A panel gripper's frame is a long box of 4 mm aluminium sheet. It needs inner partitions that keep its section square when a panel pulls off centre.

- Two alike per gripper, 60 a year: one where the top sheet ends, the other at the edge of the plate that carries the robot's flange.
- Datum: the underside of the top sheet, in the middle. The sides are 492 mm apart inside, and the floor's upper face is 242 mm down.
- The two upper corners are bends of 4 mm inner radius.
- At the second partition each side sheet has a window, from 64 to 174 mm below the datum, under a screwed cover.
- A suction hose of 60 mm diameter runs along the box about 100 mm to one side of the middle, some 85 mm down. It isn't straight there.
- Load: the box carries a panel force of 1,400 N, up to 100 mm off its middle.
- The gripper hangs from a wrist near its limit, so spare mass.

A thin box fails in twist by leaning into a diamond shape. A plate across it, joined on all four sides, stops that. So the part fills the whole section, 492 x 242 mm, and is welded in.

It is 4 mm 5052-H32, the same as the box, which makes the welds easy. The upper corners are cut off by 4 mm, so that the plate clears the bends and its edges sit tight on the sheets. At the second partition the side windows interrupt that: each side edge is welded over 60 mm above the window and 68 mm below it. Even if the two sides took the whole twist, 1,400 N x 0.1 m = 140 N m over 0.492 m is 285 N a side, which is little for 128 mm of weld.

The hose asks for one opening; I cut two, 140 mm across, 100 mm to either side of the middle and 101 mm down. The part is then symmetrical, can't be fitted the wrong way round, and loses weight. The 60 mm hose has about 25 mm to spare at its nearest side.

Between the holes 60 mm of plate remain, 31 mm above them and 76 mm at the sides, so a closed rim still runs round the section. Laser cutting gives outline and holes in one step.

The part in OpenSCAD (millimetres):

```openscad
// Bulkhead. Z = 0 is the face of the robot's flange, 149 mm above the brief's datum; X runs along the box, Y across it.

$fn = 192;

ADAPTER_HEIGHT = 145;
FRAME_WIDTH = 500;
FRAME_BOTTOM = -395;
FRAME_SHEET = 4;
BULKHEAD_WINDOW = 140;
BULKHEAD_WINDOW_AT = [100, -250];

FRAME_TOP = -ADAPTER_HEIGHT;
FRAME_INSIDE = FRAME_WIDTH - 2 * FRAME_SHEET;
FRAME_CEILING = FRAME_TOP - FRAME_SHEET;

// A plate across the frame, from its web down; the upper corners clear the bends.
module bulkhead(bottom) {
    half = [
        [FRAME_INSIDE / 2, bottom],
        [FRAME_INSIDE / 2, FRAME_CEILING - FRAME_SHEET],
        [FRAME_INSIDE / 2 - FRAME_SHEET, FRAME_CEILING]
    ];
    polygon(concat(half, [for (i = [2:-1:0]) [-half[i][0], half[i][1]]]));
}

rotate([90, 0, 90])
    linear_extrude(FRAME_SHEET)
        difference() {
            bulkhead(FRAME_BOTTOM + FRAME_SHEET);
            for (side = [-1, 1])
                translate([side * BULKHEAD_WINDOW_AT[0], BULKHEAD_WINDOW_AT[1]])
                    circle(d = BULKHEAD_WINDOW);
        }
```
